This is the conductor that melts in a 400 V, 100 A fuse. It must carry 125 A for two hours, open within two hours at 160 A, and break a short circuit within milliseconds. Loss at 100 A: under 7.5 W for the whole fuse link.

It lies in quartz sand between two copper flanges whose inner faces are 39 mm apart, and is spot-welded to both. Take the point midway between them, 3 mm above their centres, as the datum. The flanges offer a flat at least 4.3 mm to each side of centre, from 6 mm below to 6 mm above it. The chamber is 9 mm wide at its narrowest and reaches from 9 mm below to 13.5 mm above.

A tin band 3 mm wide and 12 mm long will be melted across the middle; leave it a flat place. The spacing of the flanges varies a little, and the conductor heats and cools daily. 100,000 a year.

Fast and slow faults need different weak points. For the slow one, the tin melts at 232 °C and dissolves the copper under it, so the middle of the strip stays plain.

For short circuits I punch four rows of 1.8 mm holes, 7 mm apart, in copper strip 12 x 0.15 mm. The outer holes cut the edges, which leaves five necks of 0.6 mm in a row, or 0.45 mm² in all. The rows melt together and give four arcs in series, which share the 400 V.

The strip has about 0.57 mΩ, so it loses 5.7 W cold at 100 A. Copper's resistance rises by 0.39% per kelvin, so the link stays under 7.5 W only while the strip averages less than about 95 °C. The necks and the warm loss need a type test, because the sand's cooling is an estimate.

Near each end the strip steps 1.4 mm sideways at 60°. These cranks flex when the copper expands or the flanges sit slightly off. The ends turn up into tabs that lie flat on the flanges for welding. A progressive die makes it all from strip.

The part in FreeCAD (millimetres):

```python
"""Fuse element. Four rows of necks give four arcs in series; cranks take up length and heat; the tabs lie on the flanges. Origin: middle of the strip between the cranks. Drawn lying down: +Y points up in the fuse, and the brief's datum is at Z = 0.7."""

import math

import FreeCAD as App
import Part
from FreeCAD import Vector

LUG_GAP = 45
GASKET_T = 1  # a gasket lies outside each flange
FLANGE_T = 2
STRIP_W = 12
STRIP_T = 0.15
CRANK_X, CRANK_H, CRANK_R, CRANK_ANGLE, TAB_L = 15, 1.4, 0.3, 60, 3.4
ROWS, ROW_PITCH, NECKS, NECK_HOLE = 4, 7, 5, 1.8  # 0.45 mm2 of copper is left in each row
BODY_L = LUG_GAP - 2 * GASKET_T
CRANK_RUN = CRANK_H / math.tan(math.radians(CRANK_ANGLE))
TAB_X = BODY_L / 2 - FLANGE_T - STRIP_T / 2


def symmetric(*half):
    return [*half, *[(-x, z) for x, z in reversed(half)]]


def left(direction):
    return Vector(-direction.z, 0, direction.x).normalize()


def strip_side(points, radius, offset):
    """Edges of a polyline with rounded corners, moved sideways by offset."""
    edges = []
    start = points[0] + left(points[1] - points[0]) * offset
    for before, corner, after in zip(points, points[1:], points[2:]):
        u = (corner - before).normalize()
        v = (after - corner).normalize()
        half_turn = u.getAngle(v) / 2
        tangent = radius * math.tan(half_turn)
        middle = corner + (v - u).normalize() * (radius / math.cos(half_turn) - radius)
        bend_start = corner - u * tangent + left(u) * offset
        bend_middle = middle + left(u + v) * offset
        bend_end = corner + v * tangent + left(v) * offset
        edges.append(Part.LineSegment(start, bend_start).toShape())
        edges.append(Part.Arc(bend_start, bend_middle, bend_end).toShape())
        start = bend_end
    end = points[-1] + left(points[-1] - points[-2]) * offset
    edges.append(Part.LineSegment(start, end).toShape())
    return edges


path = [Vector(x, -STRIP_W / 2, z) for x, z in symmetric(
    (-TAB_X, CRANK_H + TAB_L), (-TAB_X, CRANK_H), (-CRANK_X - CRANK_RUN, CRANK_H), (-CRANK_X, 0))]
bend_r = CRANK_R + STRIP_T / 2
upper = strip_side(path, bend_r, STRIP_T / 2)
lower = strip_side(path, bend_r, -STRIP_T / 2)
first_end = Part.LineSegment(lower[0].Vertexes[0].Point, upper[0].Vertexes[0].Point).toShape()
last_end = Part.LineSegment(upper[-1].Vertexes[-1].Point, lower[-1].Vertexes[-1].Point).toShape()
profile = Part.Wire([*upper, last_end, *reversed(lower), first_end])
strip = Part.Face(profile).extrude(Vector(0, STRIP_W, 0))

holes = []
for i in range(ROWS):
    for j in range(NECKS + 1):
        x = (i - (ROWS - 1) / 2) * ROW_PITCH
        y = (j - NECKS / 2) * STRIP_W / NECKS
        holes.append(Part.makeCylinder(NECK_HOLE / 2, 2 * STRIP_T, Vector(x, y, -STRIP_T)))

result = strip.cut(holes)
Part.show(result)
```
